A two-stage planetary gearbox for a toy car needs the link between its stages: it is turned by three first-stage planets and drives three in the second. Take the front faces of the first planets as datum: these are 2.2 mm wide, on a 4.8 mm radius, with 2.76 mm bores; the second planets lie from 1.6 to 5.6 on the same radius, with 15 teeth of module 0.4 at 25 degrees, shifted by -0.2, and the stage needs nine teeth to drive them. The motor's round 1.5 mm shaft ends at 2.6, the ring's teeth leave 14.9 mm across, and untrimmed stubs of up to 0.5 mm stand on the datum faces, 2.2 mm from each planet's axis and 1.3 mm from the shaft's on its pinion. It passes 0.038 N m in grease; 20,000 a year.

Only 1.6 mm lies between the two sets of planets, so the disc is 1.4 mm thick. Three studs of 2.6 mm carry the first planets, and a nine-tooth sun stands on the other face. Moulding both as one piece saves a joint that would have to pass 0.038 N m through a part 4.4 mm across.

Nine teeth at 25 degrees need a shift of about 0.2 to escape undercut, and that also matches the planets' -0.2. The sun is bored 1.66 mm for the motor shaft, whose tip centres the part. The wall left under the teeth is 0.55 mm and sees about 10 MPa in torsion.

Grooves round the studs and a recess in the middle, all 0.7 mm deep, give the neighbours' gate stubs room. The planets bear on the collars that remain, and then a full 0.5 mm stub would touch the floor of a groove 0.5 mm deep. The 0.7 mm leaves 0.2 mm over the planets' stubs and 0.7 mm of disc, sheared at about 4.5 MPa round the sun's root.

Nylon (PA6), injection moulded, is tough enough for such small teeth. The gate sits on a flat of the 13.6 mm disc.

CAD program (OpenSCAD, mm):

```openscad
// Sun carrier.

$fn = 96;
eps = 0.01;

DRAFT = 0.6;  // degrees, on the studs; all other walls are drawn straight
LEAN = tan(DRAFT);
GATE_ROOM = 0.6;  // kept free over a gate, whose vestige stands up to 0.5 proud
MODULE = 0.4;
PRESSURE = 25;
SHIFT = 0.2;
BACKLASH = 0.12;
SUN = 9;
PLANET = 15;
PLANETS = 3;
SUN_ROOT = 1.38;
SUN_TIP = 2.22;
ORBIT = MODULE * (SUN + PLANET) / 2;
FIRST_T = 2.2;
SECOND_T = 4;
GEAR_PLAY = 0.1;
CARRIER_T = 1.4;
CARRIER_R = 6.8;
STUD_D = 2.6;
// the grooves in which the gears' gates run, 0.2 clear when a planet bears on its collar
STUD_COLLAR_D = 3.2;
GATE_TRACK_D = 5.6;
TRACK_DEEP = 0.7;
SHAFT_D = 1.5;

function polar(r, angle) = r * [cos(angle), sin(angle)];

// Points of the arc from a through b to c, without c itself.
function arc(a, b, c, n = 12) =
    let (
        u = b - a,
        v = c - a,
        to_centre = [v[1] * (u * u) - u[1] * (v * v), u[0] * (v * v) - v[0] * (u * u)] / (2 * cross(u, v)),
        from = atan2(-to_centre[1], -to_centre[0]),
        sweep = 2 * atan2(cross(u, c - b), u * (c - b))
    )
    [for (i = [0 : n - 1]) a + to_centre + polar(norm(to_centre), from + sweep * i / n)];

// A circle with a flat toward -x, on which the gate lies.
module gate_flat(r) {
    difference() {
        circle(r);
        translate([GATE_ROOM - 2 * r - eps, -r - eps])
            square([r + eps, 2 * (r + eps)]);
    }
}

// Half the angle that a tooth takes up at radius r.
function half(r, teeth, shift, thinner) =
    let (
        pitch_r = MODULE * teeth / 2,
        roll = acos(min(1, pitch_r * cos(PRESSURE) / r))
    )
    ((MODULE * (PI / 2 + 2 * shift * tan(PRESSURE)) - thinner) / (2 * pitch_r)
        + tan(PRESSURE) - tan(roll)) * 180 / PI - PRESSURE + roll;

// The outline of a wheel with a tooth on +x and fully rounded roots.
module involute(teeth, shift, root, tip, thinner) {
    base = MODULE * teeth / 2 * cos(PRESSURE);
    start = base + 0.03;
    middle = start + 0.4 * (tip - start);
    step = 360 / teeth;
    h_start = half(start, teeth, shift, thinner);
    h_middle = half(middle, teeth, shift, thinner);
    h_tip = half(tip, teeth, shift, thinner);

    polygon([
        for (k = [0 : teeth - 1])
            let (at = k * step)
            for (p = concat(
                arc(polar(start, at - h_start), polar(middle, at - h_middle), polar(tip, at - h_tip)),
                arc(polar(tip, at - h_tip), polar(tip, at), polar(tip, at + h_tip)),
                arc(polar(tip, at + h_tip), polar(middle, at + h_middle), polar(start, at + h_start)),
                arc(polar(start, at + h_start), polar(root, at + step / 2), polar(start, at + step - h_start), 32)
            )) p
    ]);
}

module sun_outline() {
    involute(SUN, SHIFT, SUN_ROOT, SUN_TIP, BACKLASH * 2 / 3);
}

module on_orbit() {
    for (k = [0 : PLANETS - 1])
        rotate(k * 360 / PLANETS)
            translate([ORBIT, 0])
                children();
}

// A disc on z = 0, with a flat for its gate, and three studs of that length under it.
// Each planet goes on with its gate toward the disc: it bears on the stud's collar.
module carrier(stud) {
    r = STUD_D / 2;
    difference() {
        linear_extrude(CARRIER_T)
            gate_flat(CARRIER_R);
        translate([0, 0, -eps])
            linear_extrude(TRACK_DEEP + eps)
                on_orbit()
                    difference() {
                        circle(d = GATE_TRACK_D);
                        circle(d = STUD_COLLAR_D);
                    }
    }
    on_orbit()
        rotate_extrude()
            polygon([[0, -stud], [r - 0.3, -stud], [r - stud * LEAN, 0.3 - stud], [r, 0], [r, eps], [0, eps]]);
}

// Carries the first stage's planets and the second stage's sun; it runs on the round tip of the motor's shaft, and is recessed over the pinion's gate.
// z = 0 is the disc's face toward the first planets, 0.1 ahead of their front faces; +z points to the second stage.
module sun_carrier() {
    difference() {
        union() {
            carrier(FIRST_T);
            translate([0, 0, CARRIER_T - eps])
                linear_extrude(SECOND_T + GEAR_PLAY + eps)
                    sun_outline();
        }
        translate([0, 0, -eps])
            cylinder(d = GATE_TRACK_D, h = TRACK_DEEP + eps);
        translate([0, 0, -eps])
            cylinder(r = SHAFT_D / 2 + 0.08, h = CARRIER_T + SECOND_T + GEAR_PLAY + 2 * eps);
        translate([0, 0, TRACK_DEEP - eps])
            cylinder(r1 = SHAFT_D / 2 + 0.3 + eps, r2 = SHAFT_D / 2, h = 0.3 + eps);
    }
}

sun_carrier();
```
